- Covers two cells under a small robot's board, and catches the nose when a hard stop tips the truck forward. 2,000 a year; smooth floors.
- Datum: board's underside at the axle; y to the tail, depth downward. The floor is 15.4 deep.
- Cell holders: 50 across, 13 long, 12 deep, at y 19.3 and 32.8.
- Tyres: 44 diameter, inner faces 26.5 from the middle.
- M2 nuts in the board: (0, −5.5), (±13.2, 44.2). Other screw heads, 1.6 deep: (±19.7, ±10.2).
- Line sensors: 6.2 deep, from y −28 forward to y −34.4; they must not touch the floor.
- Truck's bumper: lower front corner at y −51.2, 1.4 deep, rounded to a radius of 4.
- Castor: cup of radius 7.5 at y 51; its flange starts at y 48.
- Teachers take it off to change cells. The truck weighs 0.33 kg loaded.

Depth is scarce: holders of 12 mm, 0.1 of play and a 1 mm floor make 13.1, which leaves 2.3 mm over the ground.

The cover is a tub with a keel. The tub is 51 mm wide, 1 mm clear of the tyres. Walls of 1.2 mm at its ends would cut into the 50 mm holders, so those ends are open and the holders' own walls close them. The keel, 14 mm wide, runs forward to y −27 and curves up from about y −19. It touches when the nose has dipped about 7 degrees, and then slides. Should the truck tip further, on to its bumper, the line sensors still clear the floor by 0.8 mm.

This curved, hollow shape is moulded in ABS, which is tough enough for knocks, with 1 degree of draft. It parts at the rim, so the core forms the hollow, the open ends and the screw holes.

Three screws hold it: two on ears at the rear, short of the castor's flange, and one at the bottom of a well in front.

The model, in CadQuery:

```python
"""Cell cover."""

import math
import cadquery as cq

INSIDE = 55  # between the truck's two side plates
HALF = INSIDE / 2
DRAFT = 1
BOARD_Y1 = 64
WHEEL_BAY_X = 25.5
HOLDER_Y = (19.3, 32.8)
HOLDER_SIZE = (50, 13, 12)
COVER_WALL, COVER_FLOOR, COVER_PLAY = 1.2, 1, 0.2  # the floor under the holders, and the play round them
COVER_R = 0.5  # inside corners
COVER_DEEP = HOLDER_SIZE[2] + COVER_PLAY / 2 + COVER_FLOOR
HOLDERS_Y0, HOLDERS_Y1 = HOLDER_Y[0] - HOLDER_SIZE[1] / 2 - COVER_PLAY, HOLDER_Y[1] + HOLDER_SIZE[1] / 2 + COVER_PLAY
COVER_RAMP_Y0, COVER_RAMP_Y1 = -4, 11  # the tub's sloping front, at the board and at the floor
KEEL_W, KEEL_Y, SKID_Y, SKID_RISE, SKID_R = 14, -27, -20.5, 5.5, 4  # the line sensors lie above the line from skid to bumper
COVER_FRONT_SCREW, COVER_REAR_SCREW = (0, -5.5), (13.2, 44.2)
COVER_SEAT, COVER_EAR_D, COVER_HOLE, COVER_WELL_D = 1.4, 6, 2.4, 4.6
SIDES = (1, -1)  # left, right


def rounded(corners, inset=0):
    """A polygon through (u, v, radius); inset: so far inside that outline."""
    outline = cq.Wire.makePolygon([cq.Vector(u, v, 0) for u, v, _ in corners], close=True)
    for u, v, radius in corners:
        if radius:
            point = cq.Vector(u, v, 0)
            corner = min(outline.Vertices(), key=lambda vertex: (vertex.Center() - point).Length)
            outline = outline.fillet2D(radius, [corner])
    if inset:
        outline = outline.offset2D(-inset, "intersection")[0]
    return cq.Sketch().face(outline)


def lean(height):
    return height * math.tan(math.radians(DRAFT))


COVER_SCREWS = [COVER_FRONT_SCREW, *[(s * COVER_REAR_SCREW[0], COVER_REAR_SCREW[1]) for s in SIDES]]
COVER_Y1 = HOLDERS_Y1 + COVER_WALL + lean(COVER_DEEP - 2 * COVER_WALL)


def hull(width, profile, inset, edge_r):
    """A side profile of (y, z, corner radius), so wide at the rim and narrowing by the draft; inset: so far under that surface."""
    half, height = width / 2 - inset, COVER_DEEP + 1
    top = half - lean(height)
    section = (
        cq.Workplane("XZ")
        .polyline([(-half, 0), (half, 0), (top, height), (-top, height)])
        .close()
        .extrude(BOARD_Y1, both=True)
    )
    return (
        cq.Workplane("YZ")
        .placeSketch(rounded(profile, inset))
        .extrude(width, both=True)
        .intersect(section)
        .faces("<X or >X")
        .edges()
        .filter(lambda edge: edge.Center().z > 0.01)
        .fillet(edge_r)
    )


def cover_hulls(inset=0):
    """Tub and keel; their profiles begin beyond the rim, so that the hollow is open."""
    beyond, deep = -2 * COVER_WALL, COVER_DEEP
    ramp = (COVER_RAMP_Y1 - COVER_RAMP_Y0) / deep
    tub = [(COVER_RAMP_Y0 + beyond * ramp, beyond, 0), (COVER_Y1 - lean(beyond), beyond, 0), (COVER_Y1 - lean(deep), deep, COVER_WALL + 0.1), (COVER_RAMP_Y1, deep, SKID_R)]
    keel = [(KEEL_Y + lean(beyond), beyond, 0), (HOLDERS_Y0 + 3 * COVER_WALL, beyond, 0), (HOLDERS_Y0 + 3 * COVER_WALL, deep, 0),
            (SKID_Y, deep, SKID_R), (KEEL_Y + lean(deep - SKID_RISE), deep - SKID_RISE, SKID_R)]
    return hull(2 * WHEEL_BAY_X, tub, inset, COVER_R).union(hull(KEEL_W, keel, inset, COVER_R + COVER_WALL - inset))


def cover_blank():
    """The cover's outside, with its two ears and the well of the front screw."""
    blank = cover_hulls()
    r = COVER_EAR_D / 2
    for x, y in COVER_SCREWS[1:]:
        ear = (
            cq.Workplane("XY")
            .moveTo(x - r, COVER_Y1 - COVER_WALL / 2)
            .lineTo(x + r, COVER_Y1 - COVER_WALL / 2)
            .lineTo(x + r, y)
            .threePointArc((x, y + r), (x - r, y))
            .close()
            .extrude(COVER_SEAT, taper=DRAFT)
        )
        blank = blank.union(ear)
    ear_roots = cq.selectors.BoxSelector(
        (-WHEEL_BAY_X, COVER_Y1 - 0.3, COVER_SEAT - 0.1), (WHEEL_BAY_X, COVER_Y1 + 0.3, COVER_SEAT + 0.1)
    )
    blank = blank.edges("|X").edges(ear_roots).fillet(COVER_R)
    well = (
        cq.Workplane("XY", origin=(*COVER_FRONT_SCREW, COVER_SEAT))
        .circle(COVER_WELL_D / 2)
        .extrude(COVER_DEEP, taper=-DRAFT)
    )
    return (
        blank.cut(well)
        .edges("%CIRCLE")
        .edges(cq.selectors.NearestToPointSelector((*COVER_FRONT_SCREW, COVER_SEAT)))
        .fillet(COVER_R / 2)
    )


def cover_room():
    """The hollow, less the tube round that well; the tub's ends are left open for the holders' own end walls."""
    floor = COVER_DEEP - COVER_FLOOR
    holders = (
        cq.Workplane("YZ")
        .placeSketch(rounded([(HOLDERS_Y0 - lean(floor), 0, 0), (HOLDERS_Y1 + lean(floor), 0, 0), (HOLDERS_Y1, floor, 0.3), (HOLDERS_Y0, floor, 0.3)]))
        .extrude(HALF, both=True)
    )
    tube = (
        cq.Workplane("XY", origin=(*COVER_FRONT_SCREW, 0))
        .circle(COVER_WELL_D / 2 + COVER_WALL)
        .extrude(COVER_DEEP, taper=-DRAFT)
    )
    return (
        cover_hulls(COVER_WALL)
        .union(holders)
        .cut(tube)
        .edges("%CIRCLE")
        .edges(cq.selectors.NearestToPointSelector((*COVER_FRONT_SCREW, COVER_DEEP - COVER_WALL)))
        .fillet(COVER_R)
    )


screw_holes = cq.Workplane("XY").pushPoints(COVER_SCREWS).circle(COVER_HOLE / 2).extrude(COVER_SEAT)

result = cover_blank().cut(cover_room()).cut(screw_holes)
```
